Plugging a 230 V charging adapter into a car pushes its five sockets back. This part, fitted once they are crimped on their wires, passes the push from their collars to a housing rib.

Datum: centre of the contact pattern at the collars' backs; z towards the car, y up, mm.

- Power sockets (±10.75, 6.9): collars 13.2, barrels 5.6.
- Earth (0, -9): collar 8.2, barrel 5.6.
- Signals (±8.5, -9.6): collars 5.2, barrels 2.4.
- Barrels end at z -10.
- Room in the nose: z 0 to -14. Outline at z -14, from (0, -15.2): tangent arcs R18.2 over 40°, R21.2 over 65°, R5.2 over 60°, mirrored, closed by one arc; it narrows by 1° a side towards z 0.
- Housing rib: z -14.3, with a window x ±15, y -12.5 to 11.
- Push: 30 N on one power socket, 100 N in all.
- 100 °C at the terminals; 20,000 a year.

The rib lies 14.3 mm behind the collars, so a plain 2.5 mm plate would have nothing to lean on for almost 12 mm. The plate carries a skirt of about 1.5 mm round its edge, back to 0.3 mm short of the rib and mostly outside its window.

Two upright walls, about 1.7 mm thick, run back as far on either side of the earth barrel. They prop the middle of the plate and separate earth from the power and signal barrels. The space beside them is cored out, which avoids a solid 14 mm block.

All slots open upward, so the part slides over sockets that already have their wires. The lower half of a power collar keeps about 38 mm² of support: 30 / 38 = 0.8 MPa.

It is injection moulded in PA6-GF30 V0, for stiffness at 100 °C, insulation and flame resistance. Pockets and slots widen towards the back, so the mould needs no slides.

CAD program (OpenSCAD, mm):

```openscad
// Socket retainer. A plate, whose skirt and walls between the barrels reach back to the shells' rib.

$fn = 96;
eps = 0.01;

BODY_R = 29.5;
WALL = 2.5;
CORE_DRAFT = 0.5;
PLAY = 0.1;
RIB_T = 1.5;
NOSE_TAPER = 0.7;
SLEEVE_D = 9.4;
BARREL_PLAY = 0.2;
CAR_BOTTOM = 17;
CAR_ARCS = [[20, 40], [23, 65], [7, 60]];  // radius and angle of chin, side and shoulder
NACS = [[10.75, 6.9], [-10.75, 6.9], [0, -9], [-8.5, -9.6], [8.5, -9.6]];  // L1, N, PE, CP, PP
CAR_WALL = 1.8;
CAR_SEAT_Z = 14;
POWER_BARREL = 5.6;
EARTH_BARREL = 5.6;  // also takes the thin earth lead of a circuit board in the adapter
SIGNAL_BARREL = 2.4;
BARRELS = [POWER_BARREL, POWER_BARREL, EARTH_BARREL, SIGNAL_BARREL, SIGNAL_BARREL];

inset = CAR_WALL + 4 * PLAY;

function normal(angle) = [sin(angle), -cos(angle)];

// Where arc i begins, as the angle turned since the chin's middle
function turned(i) = i == 0 ? 0 : turned(i - 1) + CAR_ARCS[i - 1][1];

function centre(i) = i == 0
    ? [0, CAR_ARCS[0][0] - CAR_BOTTOM]
    : centre(i - 1) + (CAR_ARCS[i - 1][0] - CAR_ARCS[i][0]) * normal(turned(i));

// The top arc runs on from the shoulder, about a centre on the middle line
shoulder = len(CAR_ARCS) - 1;
top_angle = turned(shoulder + 1);
top_rise = centre(shoulder)[0] / sin(top_angle);
top_r = CAR_ARCS[shoulder][0] + top_rise;
top_centre = centre(shoulder) - top_rise * normal(top_angle);

// The car nose's section about the NACS datum, drawn in by inset.
module shield(inset) {
    sides = [
        for (i = [0:shoulder], a = [0.5:CAR_ARCS[i][1]])
            centre(i) + (CAR_ARCS[i][0] - inset) * normal(turned(i) + a)
    ];
    top = [
        for (a = [top_angle + 0.5:180])
            top_centre + (top_r - inset) * normal(a)
    ];
    hull()
        for (side = [-1, 1])
            polygon([for (p = concat(sides, top)) [side * p[0], p[1]]]);
}

// The shield drawn out along z from start to end, narrowing by the nose's taper on the way.
module drafted_shield(inset, start, end) {
    high = max(start, end);
    hull()
        for (z = [start, end])
            translate([0, 0, z == high ? z - eps : z])
                linear_extrude(eps)
                    shield(inset + abs(z - start) * tan(NOSE_TAPER));
}

// The wall left between the two pockets, thicker towards the plate.
module middle_wall() {
    foot = SLEEVE_D / 2;
    root = foot + (CAR_SEAT_Z - WALL) * tan(NOSE_TAPER);
    rotate([90, 0, 0])
        linear_extrude(2 * BODY_R, center = true)
            polygon([
                [-foot, -CAR_SEAT_Z - 2 * eps],
                [foot, -CAR_SEAT_Z - 2 * eps],
                [root, -WALL + eps],
                [-root, -WALL + eps]
            ]);
}

module blank() {
    difference() {
        drafted_shield(inset, 0, -CAR_SEAT_Z);
        difference() {
            drafted_shield(inset + RIB_T, -CAR_SEAT_Z - eps, -WALL);
            middle_wall();
        }
    }
}

// A slot that opens upward and widens towards the back.
module slot(barrel) {
    r = barrel / 2 + BARREL_PLAY;
    hull()
        for (y = [0, BODY_R])
            translate([0, y, -CAR_SEAT_Z - eps])
                cylinder(h = CAR_SEAT_Z + 2 * eps, r1 = r + CAR_SEAT_Z * tan(CORE_DRAFT), r2 = r);
}

// A comb behind the collars: its slots open upward, so that it slides over contacts that are already crimped.
module retainer() {
    difference() {
        blank();
        for (i = [0:len(NACS) - 1])
            translate(NACS[i])
                slot(BARRELS[i]);
    }
}

retainer();
```
